This is the container of a sterile, single-use 30 mL bottle for culture medium. Heights are from the bench.

- An HDPE screw cap fits it: right-hand thread, 19.9 mm over crests, 17.6 at the root, pitch 3.175, from 50.5 to 58.4 mm.
- The cap seals at a rim 60.2 mm up. Its 45 degree ring, 16.6 mm across at rim level, wedges into the mouth with up to 345 N.
- The cap's skirt, 24.1 mm across, ends at 47.7 mm. A shrink band needs an edge below it.
- Pass a 10 mm pipette; pour empty.
- Mark 10, 20 and 30 mL within 5%; 40 mL or more to the brim.
- Clear, tight to carbon dioxide, 16 g at most.
- 0.69 bar inside; -80 to 60 °C; 25 kGy.
- Stand in a 42 mm square cell.
- 500,000 a year. Injection presses run polyolefins only; one machining setting.

Clarity and gas tightness point to PETG, and since the presses can't inject it, the bottle is blown from a plain parison. A square body 38.2 mm across uses the cell well and gives the hand flats to hold. As a long strip, a 1.3 mm flat sees 28 MPa at 0.69 bar, a little over half of yield.

The mould parts on the diagonal, so untapered flats draw at 45 degrees. Corners of 7 mm limit the stretch. The push-up and a groove along the weld keep the middle of the base off the bench.

Blowing can't size the mouth, so the one machining setting faces the rim, bores 15.2 mm and cuts a 0.6 mm chamfer at 45 degrees as the seat. The 35 degree shoulder and a steeper funnel drain into that bore. A 23.8 mm ring, its top 1.2 mm below the skirt, gives the band its edge. The thread is drawn as a plain band at 19.9 mm.

CAD program (CadQuery, mm):

```python
"""Bottle."""

from math import cos, hypot, radians, tan
import cadquery as cq

SIDE, CORNER_R, HEEL_R, ARCH_R = 38.2, 7, 6, 6.9
HEIGHT = 60.2  # to the rim
WALL = 1.3  # also in the collar, which blowing can't be relied on to hold thick
SHOULDER_Z, SHOULDER_ANGLE, SHOULDER_R = 38.6, 35, 1.5
COLLAR_D = 21.1
FUNNEL_Z, FUNNEL_ANGLE, FUNNEL_R = 46.4, 40, 2  # from collar to bore: steeper than the shoulder, so it drains first
RING_D, RING_Z, RING_T, RING_R = 23.8, 44.5, 2, 0.8
PUSH_UP_D, PUSH_UP_H = 16, 1.2  # shallow enough to strip from a two-part mould
PARTING = 45  # the mould parts on the body's diagonal
SEAM_L, SEAM_W, SEAM_H, SEAM_DRAFT = 31, 4, 0.5, 60  # a groove keeps the pinch-off weld off the bench
MARK_X, MARK_L, MARK_W, MARK_H, MARK_DRAFT = -8.3, 7.2, 0.6, 0.2, 45
MARK_Z, MARK_STEP, MARKS = 10.2, 7.8, 3  # 10, 20 and 30 mL within 3%, of 45 to the brim; spaced to suit this wall
NECK_D = 17.6
THREAD_D, PITCH, TURNS = 19.9, 3.175, 2.5
LIP_H, FLANK_H = 1.1, 0.7  # the plain lip, and the thread's upper flank below it
THREAD_TOP = HEIGHT - LIP_H - FLANK_H
THREAD_Z = THREAD_TOP - TURNS * PITCH
BORE_D, SEAT, RIM_BREAK = 15.2, 0.6, 0.2  # straight bore; the mouth's 45 degree chamfer is the seal's seat and lead-in
MOUTH_D = BORE_D + 2 * SEAT


def fillet_circles(part, fillet_r, *places):
    """Fillet the part's circles nearest to these (radius, height)."""
    circles = part.edges("%CIRCLE").vals()
    edges = [min(circles, key=lambda e: hypot(e.radius() - r, e.Center().z - z)) for r, z in places]
    return part.newObject(edges).fillet(fillet_r)


def square_body(inset):
    """The body under its conical shoulder; inset by the wall, the room inside."""
    slope = tan(radians(SHOULDER_ANGLE))
    apex = SHOULDER_Z + slope * COLLAR_D / 2 - inset / cos(radians(SHOULDER_ANGLE))
    dome_r = (PUSH_UP_D**2 / 4 + PUSH_UP_H**2) / (2 * PUSH_UP_H)
    body = (
        cq.Workplane("XY", origin=(0, 0, inset))
        .rect(SIDE - 2 * inset, SIDE - 2 * inset)
        .extrude(HEIGHT)
        .edges("|Z")
        .fillet(CORNER_R - inset)
        .intersect(cq.Workplane(obj=cq.Solid.makeCone(apex / slope, 0, apex)))
    )
    body = body.faces("%CONE").edges("not %LINE").fillet(ARCH_R - inset)
    body = body.faces("<Z").edges().fillet(HEEL_R - inset)
    dome = cq.Workplane("XY", origin=(0, 0, PUSH_UP_H - dome_r)).sphere(dome_r + inset)
    # groove along the weld
    groove = (
        cq.Workplane("XY", origin=(0, 0, inset))
        .slot2D(SEAM_L, SEAM_W, -PARTING)
        .extrude(SEAM_H, taper=SEAM_DRAFT)
    )
    return body.cut(dome).cut(groove)


def bottle_outside():
    """The bottle as a solid: the shape that the blow mould gives it."""
    collar, ring, neck, crest = COLLAR_D / 2, RING_D / 2, NECK_D / 2, THREAD_D / 2
    foot, ring_top, flank = SHOULDER_Z - WALL, RING_Z + RING_T, crest - neck
    # collar, support ring, thread and lip
    finish = (
        cq.Workplane("XZ")
        .polyline([
            (0, foot), (collar, foot), (collar, RING_Z), (ring, RING_Z), (ring, ring_top),
            (neck, ring_top), (neck, THREAD_Z - flank), (crest, THREAD_Z), (crest, THREAD_TOP),
            (neck, HEIGHT - LIP_H), (neck, HEIGHT), (0, HEIGHT),
        ])
        .close()
        .revolve(360, (0, 0, 0), (0, 1, 0))
    )
    finish = fillet_circles(finish, RING_R, (ring, RING_Z), (ring, ring_top))
    finish = fillet_circles(finish, RING_R / 2, (collar, RING_Z), (neck, ring_top))
    bottle = fillet_circles(square_body(0).union(finish), SHOULDER_R, (collar, SHOULDER_Z))
    # scale lines, engraved in the mould
    marks = (
        cq.Workplane("XZ", origin=(0, -SIDE / 2, 0))
        .pushPoints([(MARK_X, MARK_Z + i * MARK_STEP) for i in range(MARKS)])
        .slot2D(MARK_L, MARK_W)
        .extrude(MARK_H, taper=MARK_DRAFT)
    )
    return bottle.union(marks)


collar, bore = COLLAR_D / 2 - WALL, BORE_D / 2
foot = SHOULDER_Z - 2 * WALL
funnel = (collar, FUNNEL_Z - (collar - bore) / tan(radians(FUNNEL_ANGLE))), (bore, FUNNEL_Z)
mouth = (
    cq.Workplane("XZ")
    .polyline([(0, foot), (collar, foot), *funnel, (bore, HEIGHT - SEAT), (MOUTH_D / 2, HEIGHT), (0, HEIGHT)])
    .close()
    .revolve(360, (0, 0, 0), (0, 1, 0))
)
mouth = fillet_circles(mouth, FUNNEL_R, *funnel)
room = fillet_circles(square_body(WALL).union(mouth), SHOULDER_R + WALL, (collar, SHOULDER_Z))

result = bottle_outside().faces(">Z").edges().chamfer(RIM_BREAK).cut(room)
```
